Each lowering side of a hospital child cot slides on two upright rods. A bush is wanted wherever a rod passes through one of the side's rails: eight per cot, 4800 a year.

Datum: the rod's axis, and the point where it enters the rail.

- Rod: 12 mm, chromed, not greased.
- Rail: level round tube, 25 mm in diameter, with a 16 mm hole through both walls. It is painted before the bush goes in.
- The bush is fitted by hand from one side and must stay in without glue or screws.
- On the lower rails it lands on a 24 mm rubber ring and must keep the steel off it.
- The rods are 1300 mm apart, held by welded frames. A side lifted at one end must not jam.
- Sideways load up to 280 N.

Running dry on chrome calls for a slippery plastic, and snapping in by hand for a tough one. Acetal is both, and at 4800 a year an injection mould is justified.

The bore is 12.7 mm at the flange, which gives 0.7 mm of play for rods that are not quite parallel and a side that tilts. It widens to 13.2 mm at the tip as mould draft.

The 15.8 mm body passes through both walls. Four fingers, parted by 2 mm slits 14 mm deep, close as the tip goes through, and their barbs spring out 0.6 mm beyond the hole's edge. The barbs sit 25.6 mm from the flange's seat, so a 25 mm rail has 0.6 mm to spare for paint.

The flange is 22 mm across and 1.5 mm thick under the rail. It is hollowed to the rail's curve and reaches 4 mm up its sides, so it sits firmly and cannot turn.

CAD program (CadQuery, mm):

```python
"""Bush. Snaps through a side rail, which lies in the saddle of its flange; two whole barbs lie on the rail's crown."""

from math import radians, tan
import cadquery as cq

RAIL_D = 25
BUSH_HOLE, BUSH_D, BUSH_BORE, BUSH_FLANGE_D, BUSH_FLANGE, BUSH_GRIP = 16, 15.8, 12.7, 22, 1.5, RAIL_D + 0.6
BUSH_BARB, BUSH_NOSE, BUSH_SLIT, BUSH_SLIT_DEPTH, BUSH_DRAFT, BUSH_SADDLE = 0.6, 2.5, 2, 14, 0.27, 4
DRAFT = 1


def bush_slits():
    """A drafted cross that frees the four fingers of a bush."""
    root, length = BUSH_SLIT / 2, 3 * BUSH_SLIT_DEPTH
    mouth = root + length * tan(radians(DRAFT))
    slit = (
        cq.Workplane("XZ", origin=(0, 0, BUSH_GRIP + BUSH_NOSE - BUSH_SLIT_DEPTH))
        .polyline([(-root, 0), (root, 0), (mouth, length), (-mouth, length)])
        .close()
        .extrude(BUSH_FLANGE_D / 2, both=True)
    )
    return slit.rotate((0, 0, 0), (0, 0, 1), 45).union(slit.rotate((0, 0, 0), (0, 0, 1), 135))


r, top = BUSH_D / 2, BUSH_GRIP
flange = cq.Workplane("XY", origin=(0, 0, -BUSH_FLANGE)).circle(BUSH_FLANGE_D / 2).extrude(BUSH_FLANGE + BUSH_SADDLE)
rail = cq.Workplane("YZ", origin=(0, 0, RAIL_D / 2)).circle(RAIL_D / 2).extrude(BUSH_FLANGE_D, both=True)
body = (
    cq.Workplane("XZ")
    .polyline([(0, 0), (r, 0), (r, top), (BUSH_HOLE / 2 + BUSH_BARB, top), (r - 0.2, top + BUSH_NOSE), (0, top + BUSH_NOSE)])
    .close()
    .revolve(360, (0, 0, 0), (0, 1, 0))
)
bore = cq.Workplane(
    obj=cq.Solid.makeCone(
        BUSH_BORE / 2, BUSH_BORE / 2 + BUSH_DRAFT, BUSH_FLANGE + top + BUSH_NOSE, pnt=cq.Vector(0, 0, -BUSH_FLANGE)
    )
)

result = flange.cut(rail).union(body).cut(bore).cut(bush_slits())
```
